- Supports a hose clamp above a flat plate on a robot arm.
- The clamp is a block 80 × 44 mm with two M6 threads in its underside, 32.5 mm either side of its centre along the 80 mm length. Its underside must stand 31 mm above the plate.
- The plate has two M6 threads, 77 mm from the clamp's centre in the same direction and 24 mm apart. It is 6 mm thick, and there is no access from behind.
- The clamp's screws are put in from below before the riser goes onto the plate.
- Hoses pull with up to 100 N in any direction, 58 mm above the plate.
- Paint mist and solvent cleaning.
- Each robot has three, which makes 1,200 a year.

One strip with two bends does this job without welding. It is laser-cut from 5 mm S235, bent and zinc plated, so 1,200 a year need no special tool.

The strip is as wide as the clamp, 44 mm. Its upper part lies under the clamp's whole length, 26 mm clear of the plate, which leaves room for the screw heads. It then drops at 60° to a foot that ends 88 mm from the clamp's centre. The foot's two screws stand clear of the clamp, so a key reaches them from above. Both bends have a 5 mm inside radius, equal to the thickness.

In its worst direction, a pull of 100 N has a lever of √(77² + 58²) = 96 mm to the foot's screws, a moment of 9.6 N m. Across the two 6.6 mm holes 30.8 mm of width remains, and the stress is about 75 MPa, a third of the yield strength.

The model, in OpenSCAD:

```openscad
// Clamp riser.

$fn = 96;
eps = 0.01;

CLEAR = 6.6;  // M6

CLAMP_L = 80;
CLAMP_W = 44;
SHEET = 5;
CLAMP_SCREWS = [[-32.5, 0], [32.5, 0]];
RISER_H = 26;
RISER_TOP = 44;
RISER_FOOT = 59;
RISER_END = 88;
RISER_SCREWS = [[77, -12], [77, 12]];
RISER_ANGLE = atan2(RISER_H, RISER_FOOT - RISER_TOP);

shift = SHEET * tan(RISER_ANGLE / 2);

// Centres of the two bends, as [x, z]
top_bend = [RISER_TOP - shift, RISER_H - SHEET];
foot_bend = [RISER_FOOT + 2 * shift, 2 * SHEET];

function arc(centre, r, from, to, steps = 24) =
    [for (i = [0 : steps])
        let (a = from + (to - from) * i / steps)
        centre + r * [cos(a), sin(a)]];

under = concat(
    [[-CLAMP_L / 2, RISER_H]],
    arc(top_bend, SHEET, 90, 90 - RISER_ANGLE),
    arc(foot_bend, 2 * SHEET, 270 - RISER_ANGLE, 270),
    [[RISER_END, 0]]
);
over = concat(
    [[RISER_END, SHEET]],
    arc(foot_bend, SHEET, 270, 270 - RISER_ANGLE),
    arc(top_bend, 2 * SHEET, 90 - RISER_ANGLE, 90),
    [[-CLAMP_L / 2, RISER_H + SHEET]]
);

// Clearance holes through the sheet whose underside is at z
module cleared(places, z) {
    for (p = places)
        translate([p[0], p[1], z - eps])
            cylinder(d = CLEAR, h = SHEET + 2 * eps);
}

module riser() {
    difference() {
        rotate([90, 0, 0])
            linear_extrude(CLAMP_W, center = true)
                polygon(concat(under, over));
        cleared(RISER_SCREWS, 0);
        cleared(CLAMP_SCREWS, RISER_H);
    }
}

riser();
```
